- Closes the top of a robot's column over a motor and a cable harness, and carries one pivot of a swinging cable duct.
- Datum: shoulder axis, heights above the bed, +x rearward.
- Column outline at z 300: radius 70 in front, running back to x 187, where it is 39 to each side. The column itself fills only the part behind about x 125; ahead of that an arm turns just below, up to z 298.
- Metal head inside: top face z 310, M3 threads at (−45, ±38), (40, ±57), (168, ±32).
- Contents: motor 60 mm square up to z 326; harness eye up to z 350 at x 66.
- Duct pivot on the axis: neck Ø43, with a Ø66 foot pressing from below at z 364.5; four M3 on a 56 mm circle at 45°. The duct's underside turns at z 370.
- Load: half of a 0.5 kg duct with its cables.
- Indoors, visible, 1,200 a year.

The load is light and the shape is curved and on show, so this is a PC-ABS moulding with a 2.5 mm wall. It draws straight up and down, and the mould needs no slides.

The rim continues the column's outline at z 300. From there the shell closes in and rises into a flared collar round the axis. The collar ends at z 369, 1 mm under the duct. Its top is sunk to z 367, which leaves a 2.5 mm web between the pivot's foot and its screw heads, with a 43.3 mm hole for the neck.

The six fixing screws sit at the bottom of wells 6.8 mm wide, on 2.5 mm of plastic that rests on the metal head. They clamp the cover directly and don't bend the shell. The wells' walls run out to the flanks and stiffen them. Beside a round well, the plastic between floor and flank would be solid and 4.3 to 6 mm thick, about twice the wall, and would leave sink marks on show. So each well is drawn out toward its flank, by 1.9 to 3.5 mm, which leaves 2.5 mm there. Its own wall follows it round, so that no thick corners stay beside it. Long inside corners have a 1.3 mm radius, about half the wall.

CAD program (build123d, mm):

```python
"""Head cover."""

import functools
import math
from build123d import *

TAIL_BULGE, TAIL_CORNER = 1.5, 7
COLUMN_TOP = 300
HEAD_ROWS = [(COLUMN_TOP, 70, 187, 39), (317, 67, 184, 32), (334, 61, 181, 21), (351, 51, 178, 13), (368, 37, 175, 10)]
HEAD_CROWN = [(-90, 367, 0, -35), (0, 365, 0, -35), (50, 362, 0, -34), (100, 354, 0, -33), (184, 333, 0, -38), (200, 328, 0, -39)]
HEAD_SEAT = 370  # underside of the duct over the shoulder
CLEAR = {3: 3.4, 4: 4.5, 5: 5.5, 6: 6.6, 8: 9}
SHELL = 2.5
DRAFT = 1.5
CORNER = 1.3  # the mouldings' inside corners have a radius of half the wall


def circle_of(diameter, count, start=0):
    return [(diameter / 2 * math.cos(a), diameter / 2 * math.sin(a)) for a in (math.radians(start + 360 * k / count) for k in range(count))]


def both_sides(*points):
    return [(x, side * y) for x, y in points for side in ((-1, 1) if y else (1,))]


HEAD_TOP = 310
HEAD_COVER_SCREWS = both_sides((-45, 38), (40, 57), (168, 32))
WELL, WELL_LIP = 3.4, 0.4  # radius of the wells for cover screws, and of their lips in the head cover's steep flanks
WELL_REACH = (3.1, 3.1, 3.5, 3.5, 1.9, 1.9)  # how far each well is drawn out toward its flank, to leave 2.5 between them at its floor
PIVOT_CIRCLE = 56
PIVOT_NECK = 43
PIVOT_SCREWS = circle_of(PIVOT_CIRCLE, 4, 45)


def between(rows, z):
    """The row at height z, on curves that pass through the given rows and never overshoot them."""
    k = min(max(sum(row[0] <= z for row in rows) - 1, 0), len(rows) - 2)
    rates = [[(v - u) / (b[0] - a[0]) for u, v in zip(a, b)] for a, b in zip(rows, rows[1:])]
    slopes = [rates[0], *([2 * p * q / (p + q) if p * q > 0 else 0 for p, q in zip(a, b)] for a, b in zip(rates, rates[1:])), rates[-1]]
    h = rows[k + 1][0] - rows[k][0]
    t = (z - rows[k][0]) / h
    if not 0 <= t <= 1:
        return [v + rate * (z - rows[k + (t > 1)][0]) for v, rate in zip(rows[k + (t > 1)], rates[k])]
    return [(1 + 2 * t) * (1 - t) ** 2 * a + t * (1 - t) ** 2 * h * p + t * t * (3 - 2 * t) * b + t * t * (t - 1) * h * q for a, b, p, q in zip(rows[k], rows[k + 1], slopes[k], slopes[k + 1])]


def inside(rows, z, column, wall):
    """One size of the row at z, less a wall that is measured square to the surface."""
    return min(between(rows, z + wall * math.sin(a))[column] - wall * math.cos(a) for a in (math.radians(k) for k in range(-80, 81, 2)))


def levels(low, high, count):
    return [low + (high - low) * k / (count - 1) for k in range(count)]


def drop_plan(z, radius, tail, half, corner=TAIL_CORNER):
    """Plan of the cover: a half circle in front, two long arcs, and a blunt tail."""
    with BuildSketch(Plane.XY.offset(z)) as plan:
        with BuildLine():
            ThreePointArc((0, radius), (-radius, 0), (0, -radius))
            TangentArc((0, -radius), (tail, -half), tangent=(1, 0))
            ThreePointArc((tail, -half), (tail + TAIL_BULGE, 0), (tail, half))
            TangentArc((0, radius), (tail, half), tangent=(1, 0))
        make_face()
        fillet(plan.vertices().group_by(Axis.X)[-1], corner)
    return plan.sketch


def crowned(rows, half, far, radius=0, wall=0, fuller=1):
    """All that lies between a crowned surface and the height far. A row is x, z on the middle plane and their shift at y = +-half.
    The line is a spline, or straight with round corners; wall moves it into the piece."""
    lines = [[Vector(x + dx * edge, z + dz * edge * fuller) for x, z, dx, dz in rows] for edge in (1, 0, 1)]
    middle, way = lines[1], math.copysign(1, lines[1][1].Y - far)
    normals = [Vector(-way * (b - a).Y, way * (b - a).X).normalized() for a, b in zip(middle, middle[1:])]
    shifts = [(a + b) * (wall / (1 + a.dot(b))) for a, b in zip(normals[:1] + normals, normals + normals[-1:])]
    along = [sum((b - a).length for a, b in zip(middle[:k], middle[1:k + 1])) for k in range(len(middle))]
    with BuildPart() as tool:
        for y, line in zip((-half, 0, half), lines):
            line = [p + shift for p, shift in zip(line, shifts)]
            with BuildSketch(Plane.XZ.offset(y)):
                with BuildLine():
                    if radius:
                        FilletPolyline(*line, radius=radius + wall)
                    else:
                        add(Edge.make_spline(line, parameters=along))
                    Polyline(line[-1], (line[-1].X, far), (line[0].X, far), line[0])
                make_face()
        loft()
    return tool.part


def collar(seat, root, wall=0):
    """The flared collar of a cover on which the duct stands; with wall, the room inside it."""
    top, neck = seat - 1, 40 - wall
    with BuildPart() as flare:
        with BuildSketch(Plane.XZ) as section:
            with BuildLine():
                ThreePointArc((root[0] - wall / 2, root[1] - wall), (neck + 5.5 + wall / 4, top - 10 - wall * 0.7), (neck, top - wall * 1.8))
                Polyline((neck, top - wall * 1.8), (0, top - wall * 1.8), (0, root[1] - wall - 5), (root[0] - wall / 2 + 0.3, root[1] - wall - 5), (root[0] - wall / 2, root[1] - wall))
            make_face()
            if wall:
                fillet(section.vertices().sort_by_distance((neck, top))[0], CORNER)
        revolve(axis=Axis.Z)
    return flare.part


@functools.cache
def head_skin(wall=0):
    """The head cover; with wall, the room inside it."""
    with BuildPart() as skin:
        loft([drop_plan(z, *(inside(HEAD_ROWS, z, k, wall) for k in (1, 2, 3)), corner=TAIL_CORNER - wall) for z in levels(COLUMN_TOP - wall, HEAD_ROWS[-1][0], 8)])
        add(crowned(HEAD_CROWN, 75, 400, wall=wall), mode=Mode.SUBTRACT)
        if wall:
            fillet(skin.edges(Select.NEW).filter_by_position(Axis.Z, COLUMN_TOP, HEAD_ROWS[-1][0]), CORNER)
        add(collar(HEAD_SEAT, (48, 352), wall))
        if not wall:
            fillet(skin.edges(Select.NEW), CORNER)
    return skin.part


def post(x, y, radius, top, low, reach=0, angle=0, draft=DRAFT):
    """A drafted boss from its free end at top to its root at low, drawn out by reach toward a wall."""
    with BuildPart() as boss:
        with BuildSketch(Plane.XY.offset(top)):
            with Locations(Location((x, y), angle) * Pos(reach / 2, 0)):
                SlotCenterToCenter(reach, 2 * radius) if reach else Circle(radius)
        extrude(amount=low - top, taper=-draft)
    return boss.part


def pivot_cuts(seat):
    """The sunken top of a collar, with the holes for a pivot and its screws."""
    with BuildPart() as cuts:
        add(post(0, 0, 37, seat - 3, seat + 2, draft=5))
        fillet(cuts.edges().group_by(Axis.Z)[0], CORNER)
        add(post(0, 0, PIVOT_NECK / 2 + 0.15, seat - 8, seat, draft=1))
        for x, y in PIVOT_SCREWS:
            add(post(x, y, CLEAR[3] / 2, seat - 8, seat, draft=1))
    return cuts.part


@functools.cache
def head_cover_outside():
    with BuildPart() as outside:
        add(head_skin())
        add([post(x, y, WELL, HEAD_TOP + SHELL, HEAD_SEAT, reach, math.degrees(math.atan2(y, min(x, 0))), draft=1) for (x, y), reach in zip(HEAD_COVER_SCREWS, WELL_REACH)], mode=Mode.SUBTRACT)
        fillet(outside.edges(Select.NEW), WELL_LIP)
    return outside.part


@functools.cache
def head_cover_room():
    with BuildPart() as room:
        add(head_skin(SHELL))
        add([post(x, y, WELL + 1.8, HEAD_TOP, 365, reach, math.degrees(math.atan2(y, min(x, 0))), draft=1) for (x, y), reach in zip(HEAD_COVER_SCREWS, WELL_REACH)], mode=Mode.SUBTRACT)
    return room.part


def head_cover_cuts():
    return [pivot_cuts(HEAD_SEAT), *(post(x, y, CLEAR[3] / 2, HEAD_TOP - 1, HEAD_TOP + SHELL + 1, draft=1) for x, y in HEAD_COVER_SCREWS)]


with BuildPart() as cover:
    add(head_cover_outside())
    add(head_cover_room(), mode=Mode.SUBTRACT)
    add(head_cover_cuts(), mode=Mode.SUBTRACT)

result = cover.part
```
